In a robot joint, the gear pushes its motor shaft with up to 207 N either way. This part keeps the shaft's front bearing from moving rearward in its flange. Datum: the bearing's rear face, on the shaft's axis.

- Bearing 30 × 42 × 7 mm. The outer ring stands still; the inner one turns and reaches Ø33.8.
- The bearing stands 0.15 mm proud of the flange face round it.
- That face lies in a recess Ø59 mm, with four M3 threads on Ø50 at 90°.
- The motor's winding begins 4 mm behind the datum.
- The shaft behind the bearing is Ø33.5 mm.
- 400 a year.

Only 4 mm separates bearing and winding, so this is a flat ring, 2 mm thick, with nothing standing behind it. Countersunk M3 screws keep their heads flush; the sink is about 1.7 mm deep, which the 2 mm just holds.

The bore is 38 mm. It laps the outer ring by 2 mm and stays 2.1 mm clear of the turning inner ring. The outside is 58 mm, a loose fit in the recess, because the screws locate it well enough.

The bearing stands 0.15 mm proud, so the screws bend the ring slightly: it always presses on the bearing first, and then its rim comes down on the flange. The ring levers on that rim, 4 mm outside the screws and 8 mm outside the bearing's edge, so the thrust adds up to 207 × 8 / 4 / 4 = 104 N a screw, which is little for an M3.

Laser-cut 304 sheet suits a flat ring. The holes are then drilled and countersunk, and tumbling takes off burrs that could drop into the bearing.

The model, in CadQuery:

```python
"""Large bearing retainer. It clamps the front bearing's outer ring in the front flange; the rear bearing floats on its wave spring."""

import cadquery as cq

CLEARANCE = {2.5: 2.9, 3: 3.4, 4: 4.5, 5: 5.5, 6: 6.6, 8: 9, 10: 11}
SUNK_HEAD = 2.24  # ISO 10642: head across, in thread diameters
BEARING_SECTION = 6
RETAINER, RETAINER_WIDTH, RETAINER_LAP, RETAINER_SCREW, RETAINER_SCREWS = 2, 8, 2, (3, 8), 4

shaft_r = 15
seat_r = shaft_r + BEARING_SECTION

retainer = (
    cq.Workplane("XY")
    .circle(seat_r + RETAINER_WIDTH)
    .circle(seat_r - RETAINER_LAP)
    .extrude(RETAINER)
    .faces(">Z")
    .workplane(origin=(0, 0, 0))
    .polarArray(seat_r + RETAINER_WIDTH / 2, 0, 360, RETAINER_SCREWS)
    .cskHole(CLEARANCE[RETAINER_SCREW[0]], SUNK_HEAD * RETAINER_SCREW[0], 90)
)

result = retainer
```
